Tools slip on the bare palm of our prosthetic hand socket. Design a grip surface to cover it; 500 a year.

From a datum near the middle knuckle (x to the fingertips, y to the thumb, z to the back of the hand), the socket's palm is a smooth double curve, 15 to 24 mm below the datum, that turns up at the sides. Its free edges are:

- thumb side: through (x, y) = (-94, -9.5), (-62, -14), (-33, -3) and (-20, 20);
- little-finger opening: reaches in to about (-23, -26);
- heel window: x from about -85 to -54, beyond y = -35;
- finger openings: everything ahead of about x = -9, between y = -30 and 30.

Stay inside these edges, and clear of the screw head toward the wrist, which is 9.2 mm across and centred on (-93, -22). Curled fingertips pass about 7 mm above the surface, so keep it under 3 mm thick. It meets handles, sweat and soapy water. Socket shapes differ slightly between wearers.

Grip on wet handles calls for a soft surface with edges that bite. Natural rubber gives that and resists tearing. It is press moulded to the palm's curve and glued on. At this thickness it is supple enough to follow slightly different sockets, so one mould serves all 500.

The sheet is 0.85 mm thick with a tread 0.35 mm high, 1.2 mm in all, which leaves the fingertips about 6 mm. The tread is a field of square studs set as diamonds at 3 mm pitch. Their sides taper by 20°, so they leave the mould easily, and the grooves between them are about 0.45 mm wide at the bottom. Studs at the edge are cut off along the outline, and there are none where the surface turns up steeply.

The outline keeps inside the socket's free edges, so that nothing catches and lifts it. On the thumb side a tongue runs forward beside the index finger's opening.

The model, in CadQuery:

```python
"""Palm sheet."""

import math
import cadquery as cq

SOCKET_ROWS = [(-114, -34, 36, -23, 23, 2.4), (-101, -39, 36, -24, 23.5, 2.5), (-88, -45, 37, -24, 24, 2.6), (-72, -50, 37, -22, 24, 2.8),
               (-54, -55, 36.5, -18, 24, 2.9), (-38, -52, 35.5, -15.5, 23, 3), (-22, -44, 34, -15.5, 21, 3.2), (-10, -39, 33.5, -15.5, 18.5, 3.6)]
NOSE_ROWS = [(-2, -35.5, 33.5, -15, 16, 4), (4, -34, 33.5, -13.5, 13, 4), (9, -33, 33, -10, 9.5, 4), (12, -31.5, 31.5, -6, 5, 3.6), (13.2, -29, 29.5, -3, 1.5, 3)]
SOCKET_MID = -1
SHEET_T = 1.2
SHEET_RIM = [(-13, -22), (-22, -23.5), (-29.5, -28), (-34.5, -38), (-38.5, -47), (-47, -50), (-51, -41), (-60, -33), (-72, -31.5), (-81, -31.5),
             (-85, -26), (-85, -19), (-79, -14), (-68, -15), (-53, -15), (-36, -7.5), (-25, 1), (-18.5, 11), (-17.5, 21), (-19.5, 31)]
SHEET_FRONT = [(-20, 40), (6, 40), (6, 31), (-10.3, 30.5), (-10.5, 12), (-8.5, -2), (-10.5, -12)]
SHEET_TOP, TREAD_PITCH, TREAD_SIDE, TREAD_H = -3, 3, 2.8, 0.35


def flowing(curve, *corners):
    """A smooth curve, closed by straight lines through the corners."""
    return cq.Workplane("XY").spline(curve).polyline(corners, includeCurrent=True).close()


def section(x, y0, y1, z0, z1, above, below, mid):
    """The outline across x, widest at height mid. Fullness 2 is an ellipse, 6 nearly a rectangle."""
    y, half, edges = (y0 + y1) / 2, (y1 - y0) / 2, []
    for high, power in ((z1 - mid, above), (z0 - mid, below)):
        turns = [k * math.pi / 400 for k in range(401)]
        rise = [abs(math.sin(t)) ** (2 / power) if 0 < k < 400 else 0 for k, t in enumerate(turns)]
        fine = [cq.Vector(x, y + half * math.copysign(abs(math.cos(t)) ** (2 / power), math.cos(t)), mid + high * r) for t, r in zip(turns, rise)]
        run = [0]
        for a, b in zip(fine, fine[1:]):
            run.append(run[-1] + (b - a).Length)
        points = [fine[0]]
        for k in range(1, 12):
            s = run[-1] * k / 12
            i = sum(r <= s for r in run) - 1
            points.append(fine[i] + (fine[i + 1] - fine[i]) * ((s - run[i]) / (run[i + 1] - run[i])))
        points.append(fine[-1])
        ways = [cq.Vector(0, 0, math.copysign(run[-1] / 12, way * high)) for way in (1, -1)]
        edges.append(cq.Edge.makeSpline(points, tangents=ways, parameters=list(range(13)), scale=False))
    return cq.Wire.assembleEdges(edges)


def even(rows, count):
    """Rows at even steps, on curves that pass through the given ones and never overshoot them."""
    steps = [math.hypot(b[0] - a[0], max(abs(v - u) for u, v in zip(a[1:5], b[1:5]))) for a, b in zip(rows, rows[1:])]
    rates = [[(v - u) / h for u, v in zip(a, b)] for a, b, h in zip(rows, rows[1:], steps)]
    slopes = [rates[0], *([2 * p * q / (p + q) if p * q > 0 else 0 for p, q in zip(a, b)] for a, b in zip(rates, rates[1:])), rates[-1]]
    out = []
    for i in range(count):
        s, k = i * sum(steps) / (count - 1), 0
        while k < len(steps) - 1 and s > steps[k]:
            s, k = s - steps[k], k + 1
        t, h = s / steps[k], steps[k]
        out.append([(1 + 2 * t) * (1 - t) ** 2 * a + t * (1 - t) ** 2 * h * p + t * t * (3 - 2 * t) * b + t * t * (t - 1) * h * q
                    for a, b, p, q in zip(rows[k], rows[k + 1], slopes[k], slopes[k + 1])])
    return out


def grown(rows, by):
    """The rows of a surface that lies so far outside."""
    def slope(k, i):
        a, b = rows[max(k - 1, 0)], rows[min(k + 1, len(rows) - 1)]
        return min(math.hypot(1, (b[i] - a[i]) / (b[0] - a[0])), 1.5)
    return [(r[0], *(r[i] + by * slope(k, i) * (-1 if i % 2 else 1) for i in range(1, 5)), *r[5:]) for k, r in enumerate(rows)]


def socket_skin(rows):
    return cq.Solid.makeLoft([section(*r, r[5], SOCKET_MID) for r in even(rows, 26)])


def shell_skin(by=0):
    """The outside of the shell, or a surface so far above it."""
    nose = [(x + by * k / (len(NOSE_ROWS) - 1), *row) for k, (x, *row) in enumerate(NOSE_ROWS)]
    return socket_skin(grown(SOCKET_ROWS + nose, by))


def sheet_outside():
    """The palm sheet as a solid block, with its diamond tread."""
    plan, skin, step = flowing(SHEET_RIM, *SHEET_FRONT), shell_skin(SHEET_T - TREAD_H), TREAD_PITCH / math.sqrt(2)
    rim = plan.val()
    area = cq.Face.makeFromWires(rim)
    palm = cq.Workplane(obj=skin).faces("<Z").val()

    # Plumb lines from the grid end on the palm, where the diamonds sit
    grid = [cq.Vector(i * step, j * step, 0) for i in range(-42, 4) for j in range(-25, 16) if (i + j) % 2]
    lines = []
    for p in grid:
        spot = cq.Vertex.makeVertex(p.x, p.y, p.z)
        if area.distance(spot) < 1e-6 and rim.distance(spot) > 0.7:
            lines.append(cq.Edge.makeLine(p, p + cq.Vector(0, 0, -40)))
    inside = cq.Compound.makeCompound(lines).intersect(skin)
    hits = [min((v.Center() for v in line.Vertices()), key=lambda p: p.z) for line in inside.Edges()]

    diamond = (
        cq.Workplane("XY")
        .workplane(offset=-TREAD_H)
        .rect(TREAD_SIDE, TREAD_SIDE)
        .extrude(2 * TREAD_H, taper=20)
        .val()
    )
    tread, along = [], cq.Vector(1, 1, 0)
    for p in hits:
        n = palm.normalAt(p)
        if n.z < -0.45:
            tread.append(diamond.moved(cq.Location(cq.Plane(p, along - n * n.dot(along), n))))

    column = plan.extrude(SHEET_TOP + 40).translate((0, 0, -40))
    return cq.Workplane(obj=skin.fuse(*tread).clean()).intersect(column)


result = sheet_outside().cut(cq.Workplane(obj=shell_skin()))
```
